Every wheel station on the mower's tracks has two wheels on one fixed axle, one either side of a frame member. Eight stations make 2,400 axles a year.

From the axle's middle outward, each side is the same. The frame member or its lugs hold the axle out to at least 20 mm; their holes will be cut to suit you, and the joint is permanent. The wheel's tread runs from 36 to 68 mm. Its first bearing starts at 47 mm. Bearings are 20 × 47 × 14 mm, two to a wheel, with a 3 mm spacer ring after each, so the stack ends at 81 mm. A washer and an M10 bolt must clamp the inner rings.

Allow for the whole machine, 2.85 kN, landing on one wheel. Mud and water reach everything.

With 2.85 kN at the middle of the tread, 52 mm out, the bending moment at the frame's edge is 2.85 × 32 = 91 N m. A 25 mm bar has a section modulus of 1,534 mm³, so that is 59 MPa. S355 leaves a factor of six for shocks, and it welds.

I use 25 mm bright bar as it comes. Only the ends are turned, to 19.99 mm journals that let the bearings slide on. The step from 25 to 20 mm, 47 mm from the middle, is the shoulder for the first inner ring, so no circlip is needed.

Each journal is 33.5 mm long against a 34 mm stack. The end washer therefore presses on the last spacer and not on the axle, and the rings are truly clamped. M10 threads 24 mm deep take the bolts. Journals and threads are masked when the welded parts are coated.

The model, in OpenSCAD:

```openscad
// Axle.

$fn = 96;
eps = 0.01;

SIDES = [-1, 1];  // the axle's two ends, along z
PITCH = 1.5;  // M10
CORE_DRILL = 8.5;
TAP_RUN_OUT = 3;  // blind holes are drilled so many pitches past the thread
WHEEL_GAP = 36;
WHEEL_BEARING = [20, 47, 14, 28.6];  // 6204: bore, outside, width, inner ring
WHEEL_SEAT = 11;
SPACER = 3;
AXLE_D = 25;
AXLE_SHOULDER = WHEEL_GAP + WHEEL_SEAT;
END_TAP_D = 10;
END_TAP = 24;
AXLE_END = AXLE_SHOULDER + 2 * (WHEEL_BEARING[2] + SPACER);
AXLE_HALF = AXLE_END - 0.5;  // short of the last spacer, so that the end bolt clamps the inner rings
JOURNAL_D = WHEEL_BEARING[0] - 0.01;
EDGE = 0.5;

// A turned length along z, centred, with both outer edges broken.
module turned(d, length, edge = EDGE) {
    r = d / 2;
    h = length / 2;
    rotate_extrude()
        polygon([
            [0, -h], [r - edge, -h], [r, -h + edge],
            [r, h - edge], [r - edge, h], [0, h]
        ]);
}

// A tapped hole up from the end face at z = 0, with its tap drill's run-out and point.
module blind_tap(d, depth) {
    r = CORE_DRILL / 2;
    full = depth + TAP_RUN_OUT * PITCH;
    rotate_extrude()
        polygon([
            [0, -eps], [d / 2, -eps], [d / 2, depth],
            [r, depth], [r, full], [0, full + r / tan(70)]
        ]);
}

difference() {
    union() {
        turned(JOURNAL_D, 2 * AXLE_HALF);
        turned(AXLE_D, 2 * AXLE_SHOULDER);
    }
    for (s = SIDES)
        rotate([s > 0 ? 180 : 0, 0, 0])
            translate([0, 0, -AXLE_HALF])
                blind_tap(END_TAP_D, END_TAP);
}
```
